- One of two straps that hold a battery down in a robot's tray.
- Datum: the tray's floor, on its centre line.
- Battery: 180 mm wide, top at 175 mm, 8.5 kg. A foam pad 160 mm long, 2 mm thick as squeezed, goes on top.
- Tray walls: inner faces 224 mm apart, 3 mm thick, top edge at 133 mm, reached from outside.
- Cables run along both walls, 7 mm in from them.
- A cover passes above at 193 mm.
- Upward load: 83 N when the robot bounces, all of it on the strap over the battery's middle. The other strap, 55 mm ahead, is the same part.
- Unfused battery leads are nearby, and hands work here at each battery change.
- 10 a year.

The strap bridges the tray from wall to wall, 224 mm outside, so its legs lie flat on the walls and clear of the cables. It is 2 mm 5052-H32, 30 mm wide, with both ends bent down. The underside is at 177 mm, which squeezes the pad to 2 mm.

The pad spreads 83 N over 160 mm. Between the legs that bends the strap with 2.95 N m at most; on a section of 20 mm³ it is 147 MPa, under the yield of at least 160 MPa, though not by much. The screwed legs hold the strap's ends and lower this, which the sum leaves out. The legs reach down to 109 mm, with one hole each at 119 for a pressed-in M4 nut. Screws then come from outside, and no loose nut can fall among the leads. Tumbling breaks the edges for hands and cables.

CAD program (build123d, mm):

```python
"""Battery strap. It spans the tray from wall to wall. z counts from the ground; the tray's floor lies at 183 (FLOOR_Z)."""

from build123d import *

RIGHT = (1, 0, 0)
CLINCH = {3: (4.2, 6.3, 1.5), 4: (5.4, 7.9, 2)}  # self-clinching nuts: hole, body, height
GASKET_GAP = 2
TRAY_HALF = 115
TRAY_Z = 180
TRAY_THICK = 3
FLOOR_Z = TRAY_Z + TRAY_THICK
BATTERY = (180, 150, 170)
MAT_THICK = 3
PAN_THICK = 2
BATTERY_Z = FLOOR_Z + PAN_THICK + MAT_THICK
BATTERY_TOP = BATTERY_Z + BATTERY[2]
STRAP_WIDE = 30
STRAP_THICK = 2
STRAP_LOW = 292
STRAP_SCREW_Z = 302
STRAP_TOP = BATTERY_TOP + GASKET_GAP


def strip(corners, thick, radius):
    """The section of a bent sheet, from the corners of its middle line and its inside radius."""
    with BuildSketch() as sketch:
        with BuildLine():
            FilletPolyline(*corners, radius=radius + thick / 2)
        trace(line_width=thick)
    return sketch.sketch


def facing(origin, z_dir, x_dir=None):
    return Plane(origin, x_dir=x_dir, z_dir=z_dir).location


t = STRAP_THICK
x, z = TRAY_HALF - TRAY_THICK - t / 2, STRAP_TOP + t / 2
with BuildPart() as strap:
    extrude(Plane.XZ * strip([(-x, STRAP_LOW), (-x, z), (x, z), (x, STRAP_LOW)], t, t), STRAP_WIDE / 2, both=True)
    with Locations(facing((0, 0, STRAP_SCREW_Z), RIGHT)):
        Hole(CLINCH[4][0] / 2, TRAY_HALF)

result = strap.part
```
